Design the block that holds a syringe pump's two barrels, 6 to 41 mm outside, at y ±28. Datum: its left face, the lead screw's plane, the base plate's top.

- Plate: M4 screws from below at x 14 and 41, y ±17.
- Guide rods, 9.98 mm, enter from the left at y ±47.5, z 12, and end at x 30. An M4 set screw from below at x 26.5 holds each.
- The lead screw's 19 × 6 mm bearing floats at z 12, x 0.5 to 6.5.
- The pusher's bearing housings (y 38.5 to 57, up to z 21) reach in to x 13, a 22 mm collar on the front rod to x 21.
- The flange bracket slides along both sides on 3 mm pressed pins at x 8.5, z 27.6; a 4 mm cross shaft at x 35, z 14.5 locks it.
- An M6 screw at x 27, y 0 lowers a clamp bar with a 12 × 6.5 mm nut under it.

Barrel flanges push right with 334 N together. The housing ends at x 51. Ethanol wiping; 1,500 a year.

Two barrels of any size from 6 to 41 mm must lie firmly in a block that also carries the rods and the screw's far end. I mill it from 6061-T6 and anodise it. The rod bores are cut in one set-up, because the pusher binds if they aren't parallel.

Each barrel lies in a 90° vee, which needs no adapters. The root is 18.5 mm up. A 41 mm barrel touches the flanks 33 mm up, so a 34 mm high block just holds it.

Recesses 22 mm deep in the left face let in the bearing housings and the collar, which would otherwise stop the pusher up to 21 mm sooner. They clear the collar by 0.5 mm. Their rounded inner corners suit the cutter and leave 3.9 mm of metal below the vees.

The bearing's seat is 8 mm deep, so the bearing can move as the screw warms. A well 13 mm across and 7 mm deep swallows the clamp nut, and the bar can come right down. At 109 mm wide, the block keeps 2 mm of wall outside the rods.

The model, in build123d:

```python
"""Syringe holder."""

from build123d import *

BLOCK_H = 34
LEAD_IN = 0.5
AXIS_Z = 12
ROD_Y = 47.5
ROD_D = 10
NOTCH_Y, NOTCH_H, NOTCH_L, NOTCH_R = 36, 23.5, 22, 4.2  # recesses that the pusher's bearings enter
HOLDER_L = 50.5
HOLDER_W = 109
HOLDER_SCREWS = [(x, y) for x in (14, 41) for y in (-17, 17)]
HOLDER_SET = 26.5
HOLDER_EDGE = 2.5
BEND_ROOM = 2.5
BEARING_D = 19
VEE_Y, VEE_Z, FLOAT_DEPTH, SEAT_DEPTH = 28, 18.5, 8, 31
SHAFT_HOLE = 4.8
FLANGE_SHAFT = (35, 14.5)
PIN_AT = (8.5, 27.6)
PIN_D = 3
PIN_GRIP = 6
CLAMP_X = 27
CLAMP_THREAD = 13
RETAINER_WELL = (13, 7)
PITCH = {3: 0.5, 4: 0.7, 6: 1}
DOWN = (Align.CENTER, Align.CENTER, Align.MAX)
CUT = Mode.SUBTRACT
X, Y, Z = Vector(1, 0, 0), Vector(0, 1, 0), Vector(0, 0, 1)


def facing(way, x=0, y=0, z=0):
    """The place at x, y, z whose own z points this way."""
    return Location(Plane((x, y, z), Y if way.X else X, way))


def block(x, y, z, mode=Mode.ADD):
    """A box between two values of each of x, y and z."""
    with Locations((sum(x) / 2, sum(y) / 2, sum(z) / 2)):
        Box(*(abs(b - a) for a, b in (x, y, z)), mode=mode)


def drilled(d, depth, *places):
    with Locations(*places):
        Cylinder(d / 2, depth, align=DOWN, mode=CUT)


def tapped(d, depth, *places):
    """A blind thread, drilled three pitches deeper."""
    drilled(d, depth, *places)
    drilled(d - PITCH[d], depth + 3 * PITCH[d], *places)


def seat(d, depth, *places):
    """A fitted bore with a lead-in."""
    drilled(d, depth, *places)
    with Locations(*places):
        Cone(d / 2, d / 2 + LEAD_IN, LEAD_IN, align=DOWN, mode=CUT)


def rounded(*corners):
    """A flat outline through corners (x, y) or (x, y, radius)."""
    with BuildSketch() as outline:
        Polygon(*[c[:2] for c in corners], align=None)
        for x, y, r in (c for c in corners if len(c) > 2):
            fillet(outline.vertices().sort_by_distance((x, y, 0))[0], r)
    face = outline.face()
    return face if face.normal_at().Z > 0 else -face


def notches():
    """The two recesses of an end block, in y and z."""
    return [rounded((s * NOTCH_Y, -1), (s * 60, -1), (s * 60, NOTCH_H), (s * NOTCH_Y, NOTCH_H, NOTCH_R)) for s in (-1, 1)]


with BuildPart() as holder:
    block((0, HOLDER_L), (-HOLDER_W / 2, HOLDER_W / 2), (0, BLOCK_H))
    chamfer(holder.edges().group_by(Axis.Z)[-1].filter_by(Axis.X), HOLDER_EDGE)
    with BuildSketch(Plane.XY):  # room for the bracket's bends
        with Locations((0, HOLDER_W / 2), (0, -HOLDER_W / 2)):
            RegularPolygon(BEND_ROOM, 4)
    extrude(amount=BLOCK_H, mode=CUT)
    with BuildSketch(Plane.YZ):
        with Locations((-VEE_Y, VEE_Z + 20), (VEE_Y, VEE_Z + 20)):
            RegularPolygon(20, 4)
    extrude(amount=HOLDER_L, mode=CUT)
    with BuildSketch(Plane.YZ):
        add(notches())
    extrude(amount=NOTCH_L, mode=CUT)
    seat(ROD_D, SEAT_DEPTH - NOTCH_L, *[facing(-X, NOTCH_L, y, AXIS_Z) for y in (-ROD_Y, ROD_Y)])
    seat(BEARING_D, FLOAT_DEPTH, facing(-X, 0, 0, AXIS_Z))
    drilled(SHAFT_HOLE, HOLDER_W, facing(Y, FLANGE_SHAFT[0], HOLDER_W / 2, FLANGE_SHAFT[1]))
    drilled(PIN_D, PIN_GRIP + 2, *[facing(s * Y, PIN_AT[0], s * HOLDER_W / 2, PIN_AT[1]) for s in (-1, 1)])
    drilled(6, BLOCK_H, (CLAMP_X, 0, BLOCK_H))
    drilled(*RETAINER_WELL, (CLAMP_X, 0, BLOCK_H))
    drilled(6.6, CLAMP_THREAD, facing(-Z, CLAMP_X))
    tapped(4, 12, *[facing(-Z, x, y) for x, y in HOLDER_SCREWS])
    drilled(4, AXIS_Z, *[facing(-Z, HOLDER_SET, y) for y in (-ROD_Y, ROD_Y)])

result = holder.part
```
